A small DC motor drives a nylon crown gear at right angles, and we need the pinion between them. It must turn three times as fast as the crown, which has 27 teeth of module 0.5, at 20°.

Measured from the motor's front face, the crown's teeth cross the motor shaft between 7.0 and 8.1 mm. Their tips are 1.95 mm from the shaft's axis and their roots 3.05 mm.

The shaft is 2 mm steel and ends at 9.5 mm. From 4.2 mm outward it has a straight knurl, 1.92 mm at the root and 2.08 mm at the crest. The motor runs at 9,600 rpm and stalls at about 2.5 mN m. The train is greased. The pinion is fitted once, on the bench, and never removed. Yearly need: 20,000.

A third of 27 gives nine teeth. So few would be undercut at the root, so they are shifted outward by 0.3 module. The tips then reach 2.88 mm and clear the crown's roots by 0.17 mm.

Acetal runs quietly against nylon, and moulding gives the teeth at no extra cost. The stall load is only 2.5/2.25 = 1.1 N.

The hold on the shaft matters more. The bore is 1.96 mm, so the knurl stretches the acetal by about 2% and its crests bite in. At the tooth roots the wall is 0.75 mm, which leaves no room for a screw or key. The crown needs only 1.1 mm of tooth; the pinion is 4.8 mm long for its grip, and fills the knurl to within 0.5 mm of the shaft's end.

A 0.3 mm chamfer on the motor side starts it on the shaft. The gate is on the other end face, away from the teeth.

The part in CadQuery (millimetres):

```python
"""Motor pinion. Its end toward the motor is at z = 0, 4.2 mm from the motor's front face, and z points away from the motor."""

from math import acos, cos, pi, radians, sin, tan
import cadquery as cq

KNURL_BORE = 1.96  # stretches the acetal round it by 2%
MODULE, PRESSURE_ANGLE, DEDENDUM, BACKLASH = 0.5, 20, 1.35, 0.08
PINION_TEETH = 9
SHIFT = 0.3
ADDENDUM = 0.95  # in modules: the pinion's is a little short; the train's gears of 15, 30 and 36 teeth have long ones, which stay in mesh when the load takes up the play
PINION_L = 4.8


def half_tooth(teeth, r):
    """Half the angle that an involute tooth takes up at radius r."""
    alpha, pitch = radians(PRESSURE_ANGLE), MODULE * teeth / 2
    thickness = MODULE * (pi / 2 + 2 * SHIFT * tan(alpha)) - BACKLASH / 2
    roll = acos(min(pitch * cos(alpha) / r, 1))
    return thickness / (2 * pitch) + tan(alpha) - alpha - tan(roll) + roll


def gear_section(teeth):
    """A spur gear's outline, with a tooth on +x."""
    pitch = MODULE * teeth / 2
    tip, root = pitch + MODULE * (SHIFT + ADDENDUM), pitch + MODULE * (SHIFT - DEDENDUM)
    foot = pitch * cos(radians(PRESSURE_ANGLE))
    middle = (foot + tip) / 2

    def flank(r, side, tooth):
        angle = 2 * pi * tooth / teeth + side * half_tooth(teeth, r)
        return r * cos(angle), r * sin(angle)

    section = cq.Workplane("XY").moveTo(*flank(root, -1, 0))
    for k in range(teeth):
        section = (
            section.lineTo(*flank(foot, -1, k))
            .threePointArc(flank(middle, -1, k), flank(tip, -1, k))
            .lineTo(*flank(tip, 1, k))
            .threePointArc(flank(middle, 1, k), flank(foot, 1, k))
            .lineTo(*flank(root, 1, k))
            .lineTo(*flank(root, -1, k + 1))
        )
    return section.close()


pinion = (
    gear_section(PINION_TEETH)
    .extrude(PINION_L)
    .faces(">Z")
    .workplane(origin=(0, 0, PINION_L))
    .hole(KNURL_BORE)
    .edges(cq.selectors.NearestToPointSelector((0, 0, 0)))
    .chamfer(0.3)
)

result = pinion
```
